Water drips onto an inspection robot whose arm stands on a flat plate, 248 × 190 mm. The plate's underside lies 4 mm above the flat top of a plastic cover. The cover has an opening of 222 × 172 mm with 8 mm corner radii, centred under the plate, through which the arm's pedestal rises. This gap must be closed against drips and splashes (IP54). The cover comes in two halves that slide in under the plate from front and rear and meet below its middle, so the seal has to survive being slid over. Between them stays a joint 2 mm wide, which a rubber strip fills only from 126 mm outward on each side of the middle. It must not push the thin cover down hard. One per robot, 12 a year.

A soft ring in a 4 mm gap, slid over at every service, suits foam: closed-cell EPDM of the softest grade, since open cells would soak up the drips. At this volume it is simply cut from sheet.

The sheet is 6 mm thick, so the gap squeezes it by a third. That takes up unevenness in a formed cover and presses on it only lightly. The ring is stuck to the plate and stays there when the cover halves are pulled away.

The inner edge follows the cover's opening, 222 × 172 mm with 8 mm corners, so the foam bears on the rim right from its edge. Outside, the ring measures 244 × 190 mm. This leaves bands 11 mm wide at the sides and 9 mm at front and rear, and keeps the foam under the plate.

The free foam hangs 2 mm below the cover's top, so the halves' square edges would strike a square-edged ring as they slide in and could peel it off. The ring therefore has a bevel of 3 × 3 mm on its lower outer edge. It starts 1 mm above the cover's top, so the halves slide in under it and lift the foam. It runs all round, since the halves' joint edges meet the ring's rounded corners first. Of the bands, 6 mm at front and rear and 8 mm at the sides still bear in full.

One need is missed until the joint's rubber strips are changed. The squeezed foam touches the cover out to 121 mm from the middle and the strips begin at 126 mm, so on each side a hole of 5 × 2 mm stays open in the cover, its outer 2 mm beyond the plate's edge, and drips get in. The strips' designer is asked to run each strip 15 mm further in, to the opening, with its lip cut off over that length. The foam then lies flat across the filled joint, and the ring fits as it is.

The part in build123d (millimetres):

```python
"""Plinth seal. Foam, squeezed between the plinth, which is the cover's top, and the arm plate.
Drawn unsqueezed: z = 0 is its lower face, and the plate's underside is at z = 6."""

from build123d import *

POST_TOP = (210, 160, 10)
SEAL_T = 6  # foam under the arm plate, squeezed to 4
SEAL_BEVEL = 3  # the cover's halves slide in under it
ARM_PLATE = (248, 190, 8)


def plate_sketch(w, l, r=0, at=(0, 0), plane=Plane.XY):
    with BuildSketch(plane) as sketch:
        with Locations(at):
            RectangleRounded(w, l, r) if r else Rectangle(w, l)
    return sketch.sketch


POST_GAP = (POST_TOP[0] + 12, POST_TOP[1] + 12)  # the shell keeps clear of the pedestal

with BuildPart() as seal:
    extrude(plate_sketch(ARM_PLATE[0] - 4, ARM_PLATE[1], 6), SEAL_T)
    chamfer(seal.edges().group_by(Axis.Z)[0], SEAL_BEVEL)  # before the opening is cut, whose edge stays square
    extrude(plate_sketch(*POST_GAP, 8), SEAL_T, mode=Mode.SUBTRACT)

result = seal.part
```
